Purpose: carry an optical code ring on the end of a hollow steel motor shaft, running true at up to 6,000 rpm and 100 °C.

Take the shaft's end face as z = 0, with z pointing out of the shaft.
- The shaft's bore is 12 mm. A small bearing sits in it with its top at z = −6.1 and must not creep out.
- A tube 8 mm across runs through the middle and turns at a different speed.
- The code ring is 32 mm outside, 26.4 mm inside and 0.6 mm thick. Its underside belongs at z = 1.4.
- A magnet ring, 24 mm across, hangs on the tube with its underside at z = 1.3. It must not be touched.
- A fixed plate, 33 mm across, ends at z = −0.6.

There is no room for screws. We build 1,200 a year.

Everything here turns about one axis, so the hub is turned from aluminium bar, with spigot and register concentric.

The spigot is 11.95 mm across and 6 mm long. It is bonded in the shaft's bore and ends 0.1 mm above the bearing, which shuts the bearing in. Aluminium grows more than steel, so heat closes the bond gap instead of opening it.

The code ring is glued on a ledge at z = 1.4, round a 26.35 mm register as high as the ring is thick. Inside the register the hub is hollowed to 24.8 mm, leaving a web of 0.8 mm. The magnet ring therefore hangs in a cup, with 0.4 mm around it and 0.5 mm below. A flat hub at ledge height would touch it.

The 10 mm bore leaves 1 mm all round the tube. The underside clears the fixed plate by 0.6 mm.

CAD program (FreeCAD, mm):

```python
"""Disc hub."""

import FreeCAD as App
import Part
from FreeCAD import Vector

BOND = 0.05
SHAFT_TOP = 10.1
STEADY_D = 12
DISC_BORE = 26.4
DISC_D = 32
DISC_T = 0.6
DISC_Z = 11.5
DISC_HUB_WEB, DISC_HUB_SPIGOT, DISC_HUB_BORE = 0.8, 6, 10
MAGNET_D = 24


def turned(corners):
    """A body turned about Z from its half section (r, z)."""
    points = [Vector(r, 0, z) for r, z in corners]
    face = Part.Face(Part.makePolygon(points + points[:1]))
    return face.revolve(Vector(0, 0, 0), Vector(0, 0, 1), 360)


DISC_HUB_TOP = SHAFT_TOP + DISC_HUB_WEB


def disc_hub_section():
    """Its spigot is bonded in the shaft's bore with a retaining compound for 180 C, and shuts the steady bearing in; heat tightens it. The code disc lies on its ledge, round a register. The shaft's end face, the brief's z = 0, is at Z = 10.1 here."""
    bore, spigot, inner, low = DISC_HUB_BORE / 2, (STEADY_D - BOND) / 2, MAGNET_D / 2 + 0.4, SHAFT_TOP - DISC_HUB_SPIGOT
    register, r = (DISC_BORE - BOND) / 2, DISC_D / 2
    return [(bore, low), (spigot - 0.3, low), (spigot, low + 0.3), (spigot, SHAFT_TOP), (r, SHAFT_TOP), (r, DISC_Z), (register, DISC_Z), (register, DISC_Z + DISC_T), (inner, DISC_Z + DISC_T),
            (inner, DISC_HUB_TOP), (bore, DISC_HUB_TOP)]


corners = disc_hub_section()

result = turned(corners)
Part.show(result)
```
